An air slide's return stroke ends when its plate meets an adjustable stop, which this part forms together with a urethane plug. The plug is 3.8 mm long and 5 mm in diameter, 5.7 mm over its crush ribs, and must stand 0.8 mm proud toward the plate. Measured from the cylinder's front face, the plate stops at 9 mm; inward there is an M4 thread 12 mm deep in a 14 mm hole, and a 3.2 mm thick M4 nut, 7 mm across flats, locks the setting against the face. The stop must move out by 5 mm and take blows estimated at 280 N. 10,000 a year.

Nut, head and plug must share 9 mm. With 3.2 mm of nut, a 4.4 mm head and 0.8 mm of plug, 0.6 mm is left for setting the stop deeper on units that need it. A relief under the head, 3.1 mm in diameter and 0.9 mm long, lets the nut run right up to it. A thread run-out there would stop the nut early and use up that 0.6 mm.

The shank is 14 mm long, so 10.2 mm stands in the cylinder. With the stop 5 mm out, about 4.5 mm of thread still holds. The relief is the weakest section: 280 N on 7.5 mm² is 37 MPa.

The head is a 7 mm hexagon, so one spanner size fits bolt and nut. Its recess, 5.4 mm wide and 3 mm deep, grips the plug's ribs. C10C heads cold into this shape except for the relief, an undercut that is turned before the thread is rolled. Nickel plating keeps off rust.

The part in CadQuery (millimetres):

```python
"""Bumper bolt. z = 0 is the underside of the head, 3.8 mm out from the cylinder's front face; z rises toward the plate."""

import math
import cadquery as cq

LEAD_IN = 0.3
BOLT_M = 4
BOLT_L = 14
BOLT_AF = 7
BOLT_HEAD = 4.4
BOLT_PLAIN = 0.9
BOLT_NECK_D = 3.1  # relief under the head, at the thread's root, so that the lock nut runs right up to the head
BOLT_FILLET = 0.2
BOLT_TIP = 0.5
BOLT_RECESS_D = 5.4
BOLT_RECESS = 3


def half_section(*points):
    """A sketch to revolve about z, from (diameter, z) corners."""
    return cq.Workplane("XZ").polyline([(d / 2, z) for d, z in points]).close()


def hexagon_blank(across_flats, height):
    """A hexagon from z = 0 up, corners along x, chamfered 30 degrees at both ends."""
    corners = across_flats / math.cos(math.radians(30))
    drop = (corners - across_flats) / 2 * math.tan(math.radians(30))
    envelope = half_section(
        (0, 0), (across_flats, 0), (corners, drop), (corners, height - drop), (across_flats, height), (0, height)
    ).revolve(360, (0, 0), (0, 1))
    return cq.Workplane("XY").polygon(6, corners).extrude(height).intersect(envelope)


neck = cq.Workplane("XY").circle(BOLT_NECK_D / 2).extrude(-BOLT_PLAIN)
thread = cq.Workplane("XY").workplane(offset=-BOLT_PLAIN).circle(BOLT_M / 2).extrude(-(BOLT_L - BOLT_PLAIN))

bolt = (
    hexagon_blank(BOLT_AF, BOLT_HEAD)
    .union(neck)
    .union(thread)
    # both ends of the neck
    .edges("%CIRCLE")
    .edges(cq.selectors.RadiusNthSelector(0))
    .fillet(BOLT_FILLET)
    .faces("<Z")
    .edges()
    .chamfer(BOLT_TIP)
)

recess = cq.Workplane("XY").workplane(offset=BOLT_HEAD).circle(BOLT_RECESS_D / 2).extrude(-BOLT_RECESS)
bolt = (
    bolt.cut(recess)
    .faces(">Z")
    .edges(cq.selectors.RadiusNthSelector(0))
    .chamfer(LEAD_IN)
)

result = bolt
```
